The fork is the last big link of a robot arm: it swings ±125° about the bend axis (y) and carries the tool axis (x). From their crossing, the bend reducer has a Ø136 mm spigot, its flange at y = 74 and twelve M6 on Ø151. The tool reducer has a Ø112 spigot, its Ø140 flange at x = 166 and twelve M6 on Ø126. Two Ø65 bearing cartridges seat at y = −76, at x = 0 and 90, under meshing gears of Ø93. The wrist housing between the arms fills y = −50 to 52 and sweeps 61 mm at mid-plane, 80 beside the bend reducer. A Ø62 bearing for the tool reducer's input shaft lies at x = 125 to 139. Covers close the cheek at y = 116, with eight M5 on Ø185, and the gear rooms at y = −104, with six M5. A hose bracket sits at y = −84 on two M6, 15 mm apart about x = 155, z = 76, and Ø8 pins set both axes to zero. Peak torques are 1,100 N·m about y and 700 about x, and weight here loads every other axis. Gears run in grease, with wet grit outside. 300 a year, with little money for tooling.

Both arms must stay in line under load, so I make them one piece and bore it from three sides. Weight counts, which means aluminium; at 300 a year with cheap tooling it is sand cast in A356, with a core between the arms.

The round cheek is about 200 mm across and leaves 15 mm of wall round its Ø170 cover seat. The tool end is a Ø160 nose round a Ø143 recess for the reducer's flange. Toward the bend axis the nose tapers and starts at 66 mm, 5 mm clear of the housing's sweep.

In the other arm, two Ø98 gear rooms overlap, so that the gears can mesh. The cartridge bores lie below them, cut in the same direction.

Twelve M6 screws on Ø151 carry 1,100 / (0.0755 × 12) = 1.2 kN each at peak, which friction can hold. The cheek is only 18 mm thick under that flange, so their holes run right through to the grit: I fit these screws with medium thread lock, on degreased threads, which also seals them. Threaded grease ways lead into the tool reducer and its bevel gears. The raw casting is tumbled, and its open machined edges are chamfered 0.5 mm.

CAD program (build123d, mm):

```python
"""Wrist fork."""

import functools
import math
from collections import namedtuple
from build123d import *

WAYS = {"+X": (1, 0, 0), "-X": (-1, 0, 0), "+Y": (0, 1, 0), "-Y": (0, -1, 0), "+Z": (0, 0, 1), "-Z": (0, 0, -1)}
PITCH = {3: 0.5, 4: 0.7, 5: 0.8, 6: 1, 8: 1.25, 10: 1.5, 12: 1.75, 16: 2, 20: 2.5}  # ISO 261
STOCK = 3
DRAFT = 1.5
EDGE, LEAD_IN = 0.5, 0.8  # chamfers of turned and milled edges, and of milled seats
SEAT_FIT = 0.01
ZERO_PIN = 8
CENTRE = ((0, 0),)
Cut = namedtuple("Cut", "kind way level d depth at cored hole pitch drilled angle frame sunk", defaults=(CENTRE, False, 0, 0, 0, 140, Location(), 0))
Teeth = namedtuple("Teeth", "module count start end")
Reducer = namedtuple("Reducer", "d spigot carrier length flange case_m case_holes out_m out_holes bore cranks crank_d ring ratio")


def faced(way, level, size, at=CENTRE, hole=0, stock=STOCK):
    """A flat face on a round (diameter) or oblong (two sizes) pad."""
    return Cut("face", way, level, size, stock, at, hole=hole)


def seat(way, level, d, depth, at=CENTRE, cored=False, hole=0):
    """A close bore with a lead-in; "hole" is the opening that its floor already has."""
    return Cut("seat", way, level, d, depth, at, cored, hole)


def grease_way(way, level, at, length):
    return tapped(way, level, PLUG_M, PLUG_LENGTH + 4, (at,), PLUG_PITCH)._replace(drilled=length, angle=118)


def pocket(way, level, d, depth, at=CENTRE, cored=False, hole=0):
    return Cut("pocket", way, level, d, depth, at, cored, hole)


def broken_rim(way, level, d, at=CENTRE):
    """A chamfer on the mouth of a wide recess."""
    return Cut("rim", way, level, d, 10, at)


def reamed(way, level, d, depth, at, beyond=2):
    return Cut("ream", way, level, d, depth, at, drilled=depth + beyond)


def zero_holes(way, level, depth, *at):
    """An axis stands at its zero when a service pin goes through both its links."""
    return reamed(way, level, ZERO_PIN, depth, at)


def gauge_holes(way, level, depth, *at):
    """An axis stands at its zero when the three pins of a gauge bar go into its two links."""
    return reamed(way, level, ZERO_PIN, depth, at, beyond=0)


def tapped(way, level, m, depth, at, pitch=0):
    return Cut("tap", way, level, m, depth, at, pitch=pitch or PITCH[m], drilled=depth + math.ceil(2 * (pitch or PITCH[m])))


def polar(r, angle, about=(0, 0)):
    return (about[0] + r * math.cos(math.radians(angle)), about[1] + r * math.sin(math.radians(angle)))


def ring(d, count, about=(0, 0)):
    """A bolt circle that straddles the axes."""
    return tuple(polar(d / 2, 360 * (k + 0.5) / count, about) for k in range(count))


def clusters(*rows):
    """Three groups of holes, on the posts of a reducer's carrier. rows: (radius, holes, degrees between them)."""
    return tuple(polar(r, post + step * (k - (n - 1) / 2)) for post in (0, 120, 240) for r, n, step in rows for k in range(n))


def grid(du, dv, about=(0, 0)):
    return tuple(dict.fromkeys((about[0] + i * du / 2, about[1] + j * dv / 2) for i in (-1, 1) for j in (-1, 1)))


def moved(points, to=(0, 0), turn=0):
    return tuple(polar(math.hypot(u, v), math.degrees(math.atan2(v, u)) + turn, to) for u, v in points)


def centres(a, b):
    return a.module * (a.count + b.count) / 2


def spot(way, level, at=(0, 0)):
    """The place at "level" on an axis and "at" across it, with its z toward "way"."""
    point = list(at)
    point.insert("XYZ".index(way[1]), level)
    return Plane(tuple(point), x_dir=(0, 0, 1) if way[1] == "X" else (1, 0, 0), z_dir=WAYS[way]).location


def mouths(cut):
    return [cut.frame * spot(cut.way, cut.level, at) for at in cut.at]


CHEEK_SEAL = (65, 85, 8)
R5 = Reducer(166, 136, 124, 56, (26, 44), 6, ring(151, 12), 8, clusters((53.5, 3, 20)), ((32, 9), (27, 36), (35, 56)), (42, 54), 36, (18, 2), 46)
R6 = Reducer(140, 112, 98, 55, (15, 31), 6, ring(126, 12), 8, clusters((40, 2, 24)), ((20, 16), (26, 25), (35, 55)), (30, 42), 26, (39, 2), 41)
SIDE_TEETH = Teeth(1.5, 60, 87, 100)
LAY_X = centres(SIDE_TEETH, SIDE_TEETH)
BRACKET_SPAN = 15
PLUG_M = 10
PLUG_PITCH = 1
PLUG_LENGTH = 8
J5_OUTPUT_Y = 48
J5_ZERO = (-92.5, 0)
CHEEK_R, CHEEK_Y, J5_SEAT_Y = 100, (56, 116), J5_OUTPUT_Y + R5.flange[0]
SIDE_HALF, SIDE_CORNER, SIDE_Y, SIDE_FLOOR = 58, 22, (-104, -53), -76
NOSE = ((10, 66), (28, 80), (80, 119), (80, 190))
LAY_BOSS, BRIDGE_Y = ((37, SIDE_Y[1]), (37, -38), (33, -27), (29, -22), (26, -10), (23, -5)), 98
J6_PORT_X, NOSE_END, J6_OUTPUT_X = 141, 187, 197
J6_SEAT_X = J6_OUTPUT_X - R6.flange[1]
SIDE_AXES = ((0, 0), (LAY_X, 0))
SIDE_HOLES = grid(LAY_X + 80, 80, (LAY_X / 2, 0)) + grid(0, 100, (LAY_X / 2, 0))
ROUND_COVER_HOLES, CARTRIDGE_HOLES, WRIST_CLIP_AT, WRIST_CLIP_Y = ring(185, 8), ring(77, 4), (155, 76), -84
FORK_CUTS = {
    "cheek face": faced("+Y", CHEEK_Y[1], 2 * CHEEK_R + 2, hole=160),
    "cover pilot": seat("+Y", CHEEK_Y[1], 170, CHEEK_Y[1] - J5_SEAT_Y, cored=True, hole=130),
    "J5 spigot": seat("+Y", J5_SEAT_Y, R5.spigot, 22, cored=True, hole=R5.spigot),
    "J5 case screws": tapped("+Y", J5_SEAT_Y, 6, 20, R5.case_holes),  # right through the cheek; thread lock seals them
    "round cover screws": tapped("+Y", CHEEK_Y[1], 5, 13, ROUND_COVER_HOLES),
    "J5 zero": zero_holes("+Y", CHEEK_Y[1], CHEEK_Y[1] - CHEEK_Y[0] + 2, J5_ZERO),
    "side face": faced("-Y", SIDE_Y[0], (LAY_X + 2 * SIDE_HALF + 4, 2 * SIDE_HALF + 4), ((LAY_X / 2, 0),)),
    "side gear room": pocket("-Y", SIDE_Y[0], 98, SIDE_FLOOR - SIDE_Y[0], SIDE_AXES, True, 54),
    "cartridges": seat("-Y", SIDE_FLOOR, CHEEK_SEAL[0], 36, SIDE_AXES, True),
    "cartridge nose room": pocket("-Y", SIDE_FLOOR + 36, 61, 10, SIDE_AXES[1:]),
    "pinion room": pocket("-Y", SIDE_FLOOR + 46, 45, 13, SIDE_AXES[1:]),
    "pinion toe room": pocket("-Y", SIDE_FLOOR + 59, 36, 4, SIDE_AXES[1:]),
    "cartridge screws": tapped("-Y", SIDE_FLOOR, 5, 13, sum((moved(CARTRIDGE_HOLES, at) for at in SIDE_AXES), ())),
    "side cover screws": tapped("-Y", SIDE_Y[0], 5, 13, SIDE_HOLES),
    "clip pad": pocket("-Y", WRIST_CLIP_Y - STOCK, 42, STOCK, (WRIST_CLIP_AT,)),
    "clip screws": tapped("-Y", WRIST_CLIP_Y, 6, 14, grid(0, BRACKET_SPAN, WRIST_CLIP_AT)),
    "nose": faced("+X", NOSE_END, 162, hole=136),
    "J6 flange room": pocket("+X", NOSE_END, R6.d + 3, NOSE_END - J6_SEAT_X, cored=True, hole=106),
    "J6 flange room's rim": broken_rim("+X", NOSE_END, R6.d + 3),
    "J6 spigot": seat("+X", J6_SEAT_X, R6.spigot, 26, cored=True, hole=45),
    "bevel room": pocket("+X", 140, 51, 43, cored=True),
    "J6 bearing": seat("+X", 140, 62 + SEAT_FIT, 18, hole=51),
    "J6 case screws": tapped("+X", J6_SEAT_X, 6, 16, R6.case_holes),
}
FORK_EDGES = (("+Y", CHEEK_Y[1]), ("-Y", SIDE_Y[0]), ("-Y", WRIST_CLIP_Y), ("+X", NOSE_END))
FORK_JIG_CUTS = {
    "J6 grease in": grease_way("-Z", -NOSE[-1][0], (J6_PORT_X, 0), 28),
    "bevel grease in": grease_way("+Y", BRIDGE_Y, (115, 0), 76),  # it leaves through the open bearing and the reducer's outlet
    "J6 zero": gauge_holes("-Z", -NOSE[-1][0], 10, (128, 0), (156, 0)),
}


def outline(points, radius=0):
    """A polygon with rounded corners."""
    with BuildSketch(mode=Mode.PRIVATE) as sketch:
        with BuildLine():
            Polyline(*points, close=True)
        make_face()
        if radius:
            fillet(sketch.vertices(), radius)
    return sketch.sketch


def disc(d, at=(0, 0)):
    with BuildSketch(mode=Mode.PRIVATE) as sketch, Locations(at):
        Circle(d / 2)
    return sketch.sketch


def oblong(width, height, radius=0, at=(0, 0)):
    a, b, c, d = grid(width, height, at)
    return outline((a, c, d, b), radius)


def octagon(width, height, corner, at=(0, 0), radius=0):
    with BuildSketch(mode=Mode.PRIVATE) as sketch:
        with Locations(at):
            Rectangle(width, height)
        chamfer(sketch.vertices(), corner)
        if radius:
            fillet(sketch.vertices(), radius)
    return sketch.sketch


def across(axis, level):
    """The sketch plane square to an axis; its two coordinates are the other two, in the order x, y, z."""
    return {"X": Plane.YZ.offset(level), "Y": Plane.XZ.offset(-level), "Z": Plane.XY.offset(level)}[axis]


def prism(sketch, axis, start, end, draft=0, mode=Mode.ADD):
    """Extrudes a sketch along an axis, from one level to another."""
    way = WAYS[("+" if end > start else "-") + axis]
    face = (across(axis, start) * sketch).face()
    face = face if face.normal_at().dot(Vector(way)) > 0 else -face
    return extrude(face, abs(end - start), dir=way, taper=draft, mode=mode)


def drafted(sketch, axis, parting, ends, radius=0, draft=DRAFT):
    """A cast body that tapers from the parting toward each of its ends, where its edges are rounded."""
    with BuildPart(mode=Mode.PRIVATE) as body:
        for end in ends:
            prism(sketch, axis, parting, end, draft)
        for end in ends if radius else ():
            fillet(edges_at(body, axis, end), radius)
    return body.part


def edges_at(builder, axis, level):
    k = "XYZ".index(axis)
    return [e for e in builder.edges() if all(abs(tuple(e @ t)[k] - level) < 0.2 for t in (0, 0.3, 0.6, 1))]


def blend(builder, radius, *places):
    """Fillets the run of sharp inside corners that passes nearest to each place."""
    part, faces = builder.part, {}
    for face in part.faces():
        for edge in face.edges():
            faces.setdefault(edge, []).append(face)
    ends = {edge: (edge @ 0, edge @ 1) for edge in faces}

    def is_corner(edge):
        a, b = (faces[edge][k].normal_at(edge @ 0.5) for k in (0, -1))
        return a.dot(b) < 0.95 and part.is_inside(edge @ 0.5 + (a - b).normalized() * 0.3)

    corners = [next(filter(is_corner, sorted(faces, key=lambda e: e.distance_to(place)))) for place in places]
    for edge in corners:
        corners += [e for e in faces if any((a - b).length < 0.01 for a in ends[e] for b in ends[edge]) and e not in corners and is_corner(e)]
    fillet(corners, radius)


def open_edges(part, way, level):
    """The outline and the windows of the flat faces that look one way from one level: each outside edge, with the face that falls away from it."""
    up, faces = Vector(WAYS[way]), {}
    for face in part.faces():
        for edge in face.edges():
            faces.setdefault(edge, []).append(face)
    for face in part.faces().filter_by(Axis((0, 0, 0), up)):
        if face.normal_at().dot(up) > 0 and abs((face.center() - spot(way, level).position).dot(up)) < 0.01:
            for wire in (face.outer_wire(), *(w for w in face.inner_wires() if w.edges().filter_by(GeomType.LINE))):
                for edge in wire.edges():
                    flank = next(f for f in faces[edge] if f != face)
                    if (flank.center(CenterOf.MASS) - edge @ 0.5).dot(up) < 0 and flank.normal_at(edge @ 0.5).dot(up) < 0.9:
                        yield edge, flank


def break_edges(builder, *levels):
    """Chamfers the open edges of the faces at each (way, level); round pads get a revolved cut."""
    edges = {edge: way for way, level in levels for edge, _ in open_edges(builder.part, way, level)}
    chamfer([edge for edge in edges if not edge.is_closed], EDGE)
    for edge in (edge for edge in edges if edge.is_closed):
        r = edge.radius - EDGE
        cutter = hoop(((r - 1, 1), (r + 2, 1), (r + 2, -2)), Mode.PRIVATE)
        add(Plane(edge.arc_center, z_dir=WAYS[edges[edge]]) * cutter, mode=Mode.SUBTRACT)


def spun(profile, place=Location(), radius=0, mode=Mode.ADD):
    """Revolves (radius, z) points, closed to the axis, about the z of "place"; "radius" rounds the corners between the ends."""
    points = list(dict.fromkeys([(0, profile[0][1]), *profile, (0, profile[-1][1])]))
    with BuildSketch(mode=Mode.PRIVATE) as sketch:
        add(outline(points))
        if radius:
            fillet([v for v in sketch.vertices() if any(math.dist((v.X, v.Y), p) < 1e-6 for p in profile[1:-1])], radius)
    return revolve(place * (Plane.XZ * sketch.sketch), Axis.Z.located(place), mode=mode)


def hoop(points, mode=Mode.ADD):
    """Revolves a closed (radius, z) outline about z."""
    return revolve(Plane.XZ * outline(points), Axis.Z, mode=mode)


def pilot_d(cut):
    """The drill that goes ahead of a tap or a reamer."""
    return {"tap": round(cut.d - cut.pitch + 0.001, 1), "ream": cut.d - 0.2}.get(cut.kind, cut.d)


def cut_profile(cut):
    """Half the section of a hole or bore, from its mouth down to the point of the drill."""
    r, small = cut.d / 2, pilot_d(cut) / 2
    point = small / math.tan(math.radians(cut.angle / 2))
    if cut.kind == "seat":
        return ((r + LEAD_IN, 0), (r, -LEAD_IN), (r, -cut.depth))
    if cut.kind == "rim":
        return ((r + LEAD_IN + 1, 1), (r - 1, -LEAD_IN - 1))
    if cut.kind == "pocket":
        return ((r, STOCK), (r, -cut.depth))
    mouth = ((cut.sunk / 2 + 2, 2), (r, r - cut.sunk / 2)) if cut.sunk else ((r, 0),)
    if cut.kind == "drill":
        return (*mouth, (r, -cut.depth), (0, -cut.depth - point))
    return (*mouth, (r, -cut.depth), (small, -cut.depth), (small, -cut.drilled), (0, -cut.drilled - point))


def machine(cuts):
    """Takes a piece's machined faces, bores and holes out of it, in the order of its list."""
    cutters = []
    for cut in cuts.values():
        with BuildPart(mode=Mode.PRIVATE) as cutter:
            if cut.kind != "face":
                spun(cut_profile(cut))
            elif isinstance(cut.d, tuple):
                prism(oblong(*(cut.d[::-1] if cut.way[1] == "X" else cut.d)), "Z", 0, cut.depth + 1)
            else:
                prism(disc(cut.d + 2), "Z", 0, cut.depth + 1)
        cutters += [mouth * cutter.solid() for mouth in mouths(cut)]
    if cutters:
        add(cutters, mode=Mode.SUBTRACT)


def cored_bores(cuts):
    """Adds the sand that stands in a casting's bores, which leaves stock on their walls and floors."""
    for cut in (c for c in cuts.values() if c.cored):
        for at in cut.at:
            spun(((cut.d / 2 - STOCK, 2 * STOCK), (cut.d / 2 - STOCK, STOCK - cut.depth)), spot(cut.way, cut.level, at))


def side_outline(more=0):
    return octagon(LAY_X + 2 * (SIDE_HALF + more), 2 * (SIDE_HALF + more), SIDE_CORNER, (LAY_X / 2, 0), 14)


@functools.cache
def wrist_fork_skin():
    with BuildPart() as skin:
        spun(NOSE, spot("+X", 0) * Rot(0, 0, 180), 8)
        prism(disc(2 * CHEEK_R + 3), "Y", CHEEK_Y[0], CHEEK_Y[1] + STOCK, DRAFT)
        add(drafted(outline(((10, -97), (95, -90), (150, -45), (156, 0), (150, 45), (95, 90), (10, 97)), 24), "Y", CHEEK_Y[0], (BRIDGE_Y,), 14))
        prism(side_outline(1.5), "Y", SIDE_Y[1], SIDE_Y[0] - STOCK, DRAFT)
        spun(LAY_BOSS, spot("+Y", 0, (LAY_X, 0)), 3)
        prism(oblong(26, 38, 8, WRIST_CLIP_AT), "Y", -16, WRIST_CLIP_Y - STOCK, DRAFT)
        blend(skin, 8, (CHEEK_R, CHEEK_Y[1], 0))
        blend(skin, 3, (NOSE_END, 80, 0), (NOSE_END, 0, 80))
    return skin.part


@functools.cache
def wrist_fork_rooms():
    with BuildPart() as rooms:
        cored_bores(FORK_CUTS)
    return rooms.part


with BuildPart() as fork:
    add(wrist_fork_skin())
    add(wrist_fork_rooms(), mode=Mode.SUBTRACT)
    machine(FORK_CUTS | FORK_JIG_CUTS)
    break_edges(fork, *FORK_EDGES)

result = fork.part
```
